The last piece of a welding robot's arm carries the tool and some electronics; 300 are needed a year. Its outer face follows ISO 9409-1-50-4-M6. From that face, the wrist joint's mating face lies at 44.75 mm, with a 52 mm pilot, a 2 mm clocking pin at 28 mm radius, and a two-part clamp that grips a 64 mm lip over a 60 mm neck with 10° flanks, from 39.25 mm up. A light ring, 76 mm outside, 70.4 mm inside and 5 mm high, sits just below the clamp and is lit from within. Inside goes a 51 mm circuit board on two M3 screws, 40 mm apart. An M12 socket and an 8 mm push button (M8 × 0.75) are reached from the side. The tool weighs 10 kg, and a slipping brake twists with 60 N m. Spatter and dust are normal.

Joint side, tool side and light seat must share one axis, so the flange is turned from 6061-T6, then drilled and milled for the side fittings, and anodised. The standard gives the 63 mm boss, the 31.5 mm recess, four M6 threads on a 50 mm circle and a 6 mm dowel hole. At 25 mm radius, 60 N m puts 600 N on each screw.

A 52 mm bore runs from the joint down to a floor 13 mm above the tool face. It centres the joint's pilot and also takes the board with 0.5 mm all round. The M6 holes are 10.5 mm deep and stay closed under that floor. The 76 mm body leaves 12 mm of wall, enough thread for socket and button, each on its own flat seat. Eight 3 mm holes lead light from the bore to the ring's 70 mm seat.

The part in build123d (millimetres):

```python
"""Tool flange."""

import math
from collections import namedtuple
from types import SimpleNamespace
from build123d import *

FLANGE_OFFSET = 100
LEAD = 0.5
GAP = 0.5
LIGHT_BOND = 0.4
CLOCK_PIN_OUT = 2
CLOCK_PLAY = 0.3
FLANK_ANGLE = 10
FLANK = math.tan(math.radians(FLANK_ANGLE))
MARK_D, MARK_DEPTH, MARK_EDGE = 2, 1.5, 3  # zero holes on both sides of each axis; a gauge with two pins lines them up
BOARD_T = 1.6
SPACER_H = 6
LIP = 1.5
REAR_WALL = 4
ENCODER_T = 2
READER_GAP = 1.3
MOTOR_SHIM = 0.5
TUBE_BEARING_SUNK = 3.5
WAVE_H = 1.5
GUIDE_T = 2
GUIDE_GAP = 1.2
TOOL_D = 76
TOOL_BOSS = 10
TOOL_FLOOR = 13
LIGHT_H = 5
LIGHT_SEAT = 70
TOOL_SOCKET_Z = 22
TOOL_SOCKET_X = 36.5
TOOL_BOARD_CIRCLE = 40
TOOL_BUTTON_ANGLE, TOOL_BUTTON_Z, TOOL_BUTTON_D, TOOL_BUTTON_SEAT = 120, 26, 12, 2.5
ISO_PILOT, ISO_RECESS, ISO_CIRCLE = 63, 31.5, 50  # ISO 9409-1-50-4-M6


def joint_size(**given):
    """A joint's sizes. Heights run along its axis, from the shoulder of the port that its output is clamped to toward its cap; the side port points along +x."""
    j = SimpleNamespace(**given)
    j.neck_end = j.front - GAP
    j.parting = j.neck_end / 2
    j.shoulder = j.bearing_z + j.bearing_w
    j.seat = j.shoulder + j.cup_depth
    j.plate = j.seat + j.spline_w
    j.race = j.plate + LIP
    j.race_end = j.race + j.front_bearing[2]
    j.motor = j.race + j.plate_t
    j.stack = j.race_end + LIP + GAP
    j.stack_end = j.stack + j.stack_room
    j.rear = j.stack_end + j.winding + 1
    j.brake = j.rear + REAR_WALL
    j.boss_end = j.rear + j.rear_bearing[2] + WAVE_H + 1
    j.brake_end = j.brake + j.brake_h
    j.board = j.brake_end + SPACER_H
    j.motor_ring = j.board - READER_GAP - ENCODER_T
    j.shaft_end = j.motor_ring - MOTOR_SHIM
    j.journal = j.shaft_end - TUBE_BEARING_SUNK - j.tube_bearing[2]
    j.top = j.board + BOARD_T
    j.ring = j.top + READER_GAP
    j.thread = j.ring + ENCODER_T - GAP
    j.tube_end = j.top + math.ceil(READER_GAP + ENCODER_T + j.tube_nut[1])
    j.guide = j.tube_end + GUIDE_GAP + GUIDE_T
    j.tube_d = j.tube_bearing[0]
    j.board_bore = j.tube_d + 4 * GAP
    return j


SMALL = joint_size(
    name="Small", od=80, front=12, tee=61, end=119, port=41, port_d=78, ring_d=77, cap_face=65,
    bore=73, web=9, port_bore=49, waist=55, window=(22, 74),
    pilot_d=52, neck_d=60, lip_d=64, lip_t=3, clock_pin=2, vee_screw=(3, 12), vee_screw_at=(35, 4.5),
    gear_d=70, gear_circle=62, bearing_z=14, bearing_w=10, race_d=48, seal_d=68, hub_d=13, cup_bore=16, cup_depth=21.5, spline_w=7.5, plate_t=2, flange_t=3,
    output_screws=(4, 6, 12), output_circle=38, bearing_screws=(3, 12, 12), spline_screws=(3, 12, 20), wave_screws=(2, 4, 10), wave_circle=16, wave_hub=6,  # thread, count, length
    tube_bearing=(9, 14, 4.5), tube_bore=6.5, tube_thread=(8, 0.5), tube_nut=(10, 2),
    shaft_bore=11, flats=16, shaft_seal=(13, 3), front_bearing=(20, 32, 7), rear_bearing=(17, 26, 5), wave_washer_t=0.25,
    stator_d=50, stator_bore=35, rotor_bore=26, stack_room=14, winding=4, stator_rim=1.6, motor_d=55, lead_hole=5, lead_angle=152,
    brake_d=54, brake_h=9, brake_circle=43, encoder_d=30, pole=1.28, reader_r=11.25, board_d=66, board_flat=28,
    sockets={"tube": (-20, -14, 330), "side": (21.2, -12, 86), "fused": (-28.7, 0, 90), "tube CAN": (9.6, -26.4, 20), "side CAN": (18.8, -20.8, 42)},
    motor_socket=(-4.2, 23.6), motor_heading=190)
TOOL_H = FLANGE_OFFSET - SMALL.tee
LIGHT_Z = TOOL_H - LIGHT_H - LIGHT_BOND
PITCH = {2: 0.4, 3: 0.5, 4: 0.7, 5: 0.8, 6: 1, 8: 1.25, 12: 1.75}
X = Vector(1, 0, 0)
Z = Vector(0, 0, 1)
Bore = namedtuple("Bore", "at along d depth thread pitch sink counter reamed through", defaults=(0, 0, 0, None, False, True))


def polar(radius, angle, z=0):
    return Vector(radius * math.cos(math.radians(angle)), radius * math.sin(math.radians(angle)), z)


def axial(circle, count, z, along, start=0):
    """Mouths and directions of holes on a bolt circle."""
    return [(polar(circle / 2, start + k * 360 / count, z), along) for k in range(count)]


def radial(d, count, z, start, plane=Plane.XY):
    """Mouths and directions of holes that point at the axis."""
    angles = [start + k * 360 / count for k in range(count)]
    return [(plane.from_local_coords(polar(d / 2, a, z)), plane.origin - plane.from_local_coords(polar(1, a))) for a in angles]


def plain(spots, d, depth, **more):
    return [Bore(at, along, d, depth, **more) for at, along in spots]


def tapped(spots, d, length, through=False, pitch=0):
    pitch = pitch or PITCH[d]
    return plain(spots, d, length if through else length + 3 * pitch, thread=length, pitch=pitch, through=through)


def dowel(spots, d, depth, through=False):
    return plain(spots, d, depth, reamed=True, through=through)


def section(points, plane=Plane.XZ):
    with BuildSketch(plane) as sketch:
        with BuildLine():
            Polyline(*points, close=True)
        make_face()
    return sketch.sketch


def drill(holes):
    """Cuts the holes into the part that is being built."""
    for kind in dict.fromkeys(h[2:] for h in holes):
        h = Bore(None, None, *kind)
        r, core = h.d / 2, (h.d - h.pitch) / 2
        mouth = [(h.sink / 2, 0), (r, h.sink / 2 - r)] if h.sink else [(h.counter[0] / 2, 0), (h.counter[0] / 2, h.counter[1]),
                                                                       (r, h.counter[1])] if h.counter else [(r, 0)]
        floor = [(r, h.thread), (core, h.thread), (core, h.depth)] if 0 < h.thread < h.depth else [(r, h.depth)]
        cutter = Solid.revolve(section([(0, 0), *mouth, *floor, (0, h.depth)]).face(), 360, Axis.Z)
        with Locations(*[Plane(o.at, z_dir=o.along) for o in holes if o[2:] == kind]):
            add(cutter, mode=Mode.SUBTRACT)


def eased(points):
    """A half section (radius, height); a corner with a third number is chamfered by so much."""
    out = []
    for before, here, after in zip(points[-1:] + points, points, points[1:] + points[:1]):
        for other in (before, after) if len(here) > 2 else (None,):
            share = here[2] / math.dist(here[:2], other[:2]) if other else 0
            out.append(tuple(a + (b - a) * share for a, b in zip(here[:2], (other or here)[:2])))
    return out


def zero_hole(d, angle, z, plane=Plane.XY):
    return plain(radial(d, 1, z, angle, plane), MARK_D, MARK_DEPTH, through=False)


def flank(j, r, side, z=0):
    """A point on the coned back of a seam's lip; side is -1 on the port, whose shoulder lies at z, and 1 on the flange."""
    return r, z + j.parting + side * (j.lip_t - FLANK * (r - j.neck_d / 2))


def port_lip(j, z):
    """A port's half of a seam, on its shoulder at z: neck, lip, face and the mouth of the pilot's seat."""
    neck, lip = j.neck_d / 2, j.lip_d / 2
    return [(neck, z), flank(j, neck, -1, z), flank(j, lip, -1, z), (lip, z + j.parting), (j.pilot_d / 2, z + j.parting, LEAD)]


def clock_spot(j, plane):
    return plane.from_local_coords(((j.pilot_d + j.neck_d) / 4, 0, j.parting))


def port_clock_hole(j, plane):
    return plain([(clock_spot(j, plane), -plane.z_dir)], j.clock_pin + CLOCK_PLAY, CLOCK_PIN_OUT + GAP, through=False)


def tool_flange_profile():
    return eased([(0, 6), (ISO_RECESS / 2, 6), (ISO_RECESS / 2, 0, LEAD), (ISO_PILOT / 2, 0, LEAD), (ISO_PILOT / 2, TOOL_BOSS), (TOOL_D / 2, TOOL_BOSS, 2),
                  (TOOL_D / 2, LIGHT_Z),
                  (LIGHT_SEAT / 2, LIGHT_Z), (LIGHT_SEAT / 2, TOOL_H), *port_lip(SMALL, TOOL_H), (SMALL.pilot_d / 2, TOOL_FLOOR), (0, TOOL_FLOOR)])


def tool_board_spots(z):
    return axial(TOOL_BOARD_CIRCLE, 2, z, -Z, 90)


TOOL_SOCKET = Plane((TOOL_SOCKET_X, 0, TOOL_SOCKET_Z), x_dir=Z, z_dir=X)
TOOL_BUTTON = Plane(polar(TOOL_D / 2 - TOOL_BUTTON_SEAT, TOOL_BUTTON_ANGLE, TOOL_BUTTON_Z), x_dir=Z, z_dir=polar(1, TOOL_BUTTON_ANGLE))
TOOL_BUTTON_HOLE = tapped([(TOOL_BUTTON.origin, -TOOL_BUTTON.z_dir)], 8, 10.5, through=True, pitch=0.75)
TOOL_FLANGE_HOLES = (tapped(axial(ISO_CIRCLE, 4, 0, Z, 45), 6, 7.5) + dowel(axial(ISO_CIRCLE, 1, 0, Z), 6, 7) + tapped(tool_board_spots(TOOL_FLOOR), 3, 7)
                     + port_clock_hole(SMALL, Plane.XY.offset(TOOL_H)) + zero_hole(TOOL_D, 270, LIGHT_Z - MARK_EDGE)
                     + plain(radial(LIGHT_SEAT, 8, TOOL_H - LIGHT_H / 2, 22.5), 3, 9.5) + tapped([(TOOL_SOCKET.origin, -X)], 12, 11.5, through=True, pitch=1))

with BuildPart() as flange:
    revolve(section(tool_flange_profile()), Axis.Z)
    with BuildSketch(TOOL_SOCKET):  # spot face for the socket
        Circle(8)
    extrude(amount=3, mode=Mode.SUBTRACT)
    with BuildSketch(TOOL_BUTTON):
        Circle(TOOL_BUTTON_D / 2 + GAP)
    extrude(amount=3, mode=Mode.SUBTRACT)
    drill(TOOL_FLANGE_HOLES + TOOL_BUTTON_HOLE)

result = flange.part
```
